- Job: the rear wing of a 75 g toy racing car that also flies. It gives the car its look, and covers the lamp pockets in the tail.
- Datum: midway between the heads of the tail's two uprights, level with their tops.
- Uprights: expanded polypropylene. The flat heads are 9.3 mm wide and 10.8 mm long, with centres 13 mm left and right of the datum. Their front faces slope down and forward at about 45 degrees.
- Rotor guards stand ahead on both sides, so keep within 13 mm forward of the datum.
- The car may be 150 mm wide and 80 mm high, which leaves 17.5 mm above the datum.
- Load: a fall on its back from 0.85 m, 0.63 J. The wing may give way, but must recover and not splinter.
- Every gram at the tail upsets the hover.
- 100,000 a year.

Mass at the tail and crashes on the back both call for bead foam. The wing is about 12.4 cm³, so in expanded polypropylene of 45 g/l it weighs some 0.56 g. It is the same foam as the uprights, so one primer and contact cement suit both sides of the joint.

The mould's two halves part at the widest line, and the faces lean away from it by 1.6 to 2.4 degrees. The wing is 105 mm over its end plates, with an 18.5 mm chord and 6 to 7.5 mm of thickness. The rounded plates rise 8.3 mm above the datum and reach 9.7 mm forward, inside both limits.

Two pockets, 1.1 mm deep, drop over the uprights' heads and locate the wing while the cement sets. They run out through the wing's front face. Pockets that clear the heads' sloping fronts by only 0.3 mm would leave a lip of at most 0.6 mm there, which beads some 2 mm across can't fill. The sides and rear walls locate the wing when it is pushed forward against the heads. A recess 2.2 mm deep under each half saves foam. The round marks on top are left by the mould's steam vents.

The model, in CadQuery:

```python
"""Rear wing, drawn in its place on the car: x to the car's right, y forward, z up from the floor.

The brief's datum lies at (0, -81.9, 62.5).
"""

import math
import cadquery as cq

SIDES = (-1, 1)
FOAM_DRAFT = 2
TAIL_REAR = -87.8
TAIL_HALF = 18.2
TAIL_TOP = 62.5
UPRIGHT_HEAD_Y = -76.5
SLOT_HALF = 8.2
WING_Z = 64.3
WING_HALF, WING_FRONT, WING_REAR = 49, -74.5, -93
WING_BOTTOM, WING_TOP = 61.4, (68.8, 67.6)
WING_EDGE = (2.8, 1.2)
WING_ROOM_X, WING_ROOM_L, WING_ROOM_W, WING_ROOM_TOP = 33.5, 25, 10.5, 63.6  # a recess under each half
WING_PLATE = [(-97.8, 48.3, 51, 63, 65.8, 3, 64.3), (-96.8, 47.4, 51.8, 62, 66.7, 4, 64.3), (-93, 47, 52.3, 61, 68.4, 5, 64.3), (-87, 47, 52.3, 60, 70.2, 6, 64.3), (-80, 47, 52.3, 59.6, 70.8, 6, 64.3),
              (-75.5, 47, 52.3, 60.2, 69.6, 5, 64.3), (-73, 47.4, 51.8, 61.6, 67.6, 4, 64.3), (-72.2, 48.3, 51, 63, 65.8, 3, 64.3)]
VENT_D, VENT_DEPTH = 5.5, 0.3  # marks of the mould's steam vents
VENT_PIPS, VENT_PIP_D, VENT_PIP_H = 6, 1, 0.45  # their holes leave a ring of pips round one in the middle
VENT_ROWS = [(-80.5, 3, 30), (-88, 4, 27.5)]  # y, count, pitch


def slope(degrees):
    return math.tan(math.radians(degrees))


def section(y, x0, x1, z0, z1, power, mid):
    """A full oval across y on the car's left, widest at mid, whose halves lean in by the foam's draft."""
    x, half, edges = (x0 + x1) / 2, (x1 - x0) / 2, []
    for high in (z1 - mid, z0 - mid):
        lean = slope(FOAM_DRAFT) * abs(high)
        turns = [k * math.pi / 400 for k in range(401)]
        rise = [0, *(math.sin(t) ** (2 / power) for t in turns[1:-1]), 0]
        fine = [cq.Vector(-x - (half - lean * r) * math.copysign(abs(math.cos(t)) ** (2 / power), math.cos(t)), y, mid + high * r) for t, r in zip(turns, rise)]
        run = [0]
        for a, b in zip(fine, fine[1:]):
            run.append(run[-1] + (b - a).Length)
        points = [fine[0]]
        for k in range(1, 24):
            s = run[-1] * k / 24
            i = sum(r <= s for r in run) - 1
            points.append(fine[i] + (fine[i + 1] - fine[i]) * ((s - run[i]) / (run[i + 1] - run[i])))
        points.append(fine[-1])
        ways = [cq.Vector(lean, 0, way * high).normalized() * (run[-1] / 24) for way in (1, -1)]
        edges.append(cq.Edge.makeSpline(points, tangents=ways, parameters=list(range(25)), scale=False))
    return cq.Wire.assembleEdges(edges)


def even(rows, count):
    """Rows at even steps, on curves that pass through the given ones and never overshoot them."""
    steps = [math.hypot(b[0] - a[0], max(abs(v - u) for u, v in zip(a[1:5], b[1:5]))) for a, b in zip(rows, rows[1:])]
    rates = [[(v - u) / h for u, v in zip(a, b)] for a, b, h in zip(rows, rows[1:], steps)]
    slopes = [rates[0], *([2 * p * q / (p + q) if p * q > 0 else 0 for p, q in zip(a, b)] for a, b in zip(rates, rates[1:])), rates[-1]]
    out = []
    for i in range(count):
        s, k = i * sum(steps) / (count - 1), 0
        while k < len(steps) - 1 and s > steps[k]:
            s, k = s - steps[k], k + 1
        t, h = s / steps[k], steps[k]
        out.append([(1 + 2 * t) * (1 - t) ** 2 * a + t * (1 - t) ** 2 * h * p + t * t * (3 - 2 * t) * b + t * t * (t - 1) * h * q
                    for a, b, p, q in zip(rows[k], rows[k + 1], slopes[k], slopes[k + 1])])
    return out


def flowing(rows, count=20):
    """A smooth solid through rows (station, from, to, bottom, top, fullness, widest line), along y."""
    return cq.Solid.makeLoft([section(*row) for row in even(rows, count)])


lean = slope(FOAM_DRAFT) * 3.5
nose, rear = WING_EDGE
fall = (WING_TOP[0] - WING_TOP[1]) / (WING_FRONT - WING_REAR)
wing = (
    cq.Workplane("YZ", origin=(-WING_HALF, 0, 0))
    .polyline([(WING_FRONT, WING_Z), (WING_FRONT - lean, WING_TOP[0]), (WING_REAR + lean, WING_TOP[1]), (WING_REAR, WING_Z),
               (WING_REAR + lean, WING_BOTTOM), (WING_FRONT - lean, WING_BOTTOM)])
    .close()
    .extrude(2 * WING_HALF)
    .edges("|X").edges("not (<Y or >Y or >Z)").fillet(rear)
    .edges("|X").edges(">Z").fillet(nose)
)

plate = cq.Workplane(obj=flowing(WING_PLATE))
wing = wing.union(plate).union(plate.mirror("YZ"))

vent = cq.Solid.makeCone(VENT_D / 2, VENT_D / 2 + 0.3, 1)
pip = cq.Solid.makeCone(VENT_PIP_D / 2, VENT_PIP_D / 3, VENT_PIP_H)
ring = cq.Workplane("XY").polarArray(VENT_D / 3, 0, 360, VENT_PIPS).eachpoint(pip, True)
pips = cq.Compound.makeCompound([pip, *ring.vals()])
for y, count, pitch in VENT_ROWS:
    top = cq.Plane(origin=(0, y, WING_TOP[1] + (y - WING_REAR) * fall - VENT_DEPTH), xDir=(1, 0, 0), normal=(0, -math.sin(fall), math.cos(fall)))
    spots = cq.Workplane(top).rarray(pitch, 1, count, 1)
    wing = wing.cut(spots.eachpoint(vent, True)).union(spots.eachpoint(pips, True))

room_height = WING_ROOM_TOP - (WING_BOTTOM - 1)
less = 2 * room_height * slope(10)
room = (
    cq.Workplane("XY", origin=(0, (WING_FRONT + WING_REAR) / 2, WING_BOTTOM - 1))
    .placeSketch(
        cq.Sketch().rect(WING_ROOM_L, WING_ROOM_W).vertices().fillet(3),
        cq.Sketch().rect(WING_ROOM_L - less, WING_ROOM_W - less).vertices().fillet(3).moved(cq.Location((0, 0, room_height))),
    )
    .loft(ruled=True)
)
for side in SIDES:  # pockets that locate it on the uprights; they run out through the front, where beads can't fill a thin lip
    pocket = (
        cq.Workplane("XY", origin=(side * (SLOT_HALF + TAIL_HALF - 0.4) / 2, (UPRIGHT_HEAD_Y + TAIL_REAR + 2.6) / 2, WING_BOTTOM - 1))
        .rect(TAIL_HALF - SLOT_HALF - 0.2, UPRIGHT_HEAD_Y - TAIL_REAR + 2.2)
        .extrude(TAIL_TOP - (WING_BOTTOM - 1), taper=FOAM_DRAFT)
    )
    wing = wing.cut(pocket).cut(room.translate((side * WING_ROOM_X, 0, 0)))

result = wing
```
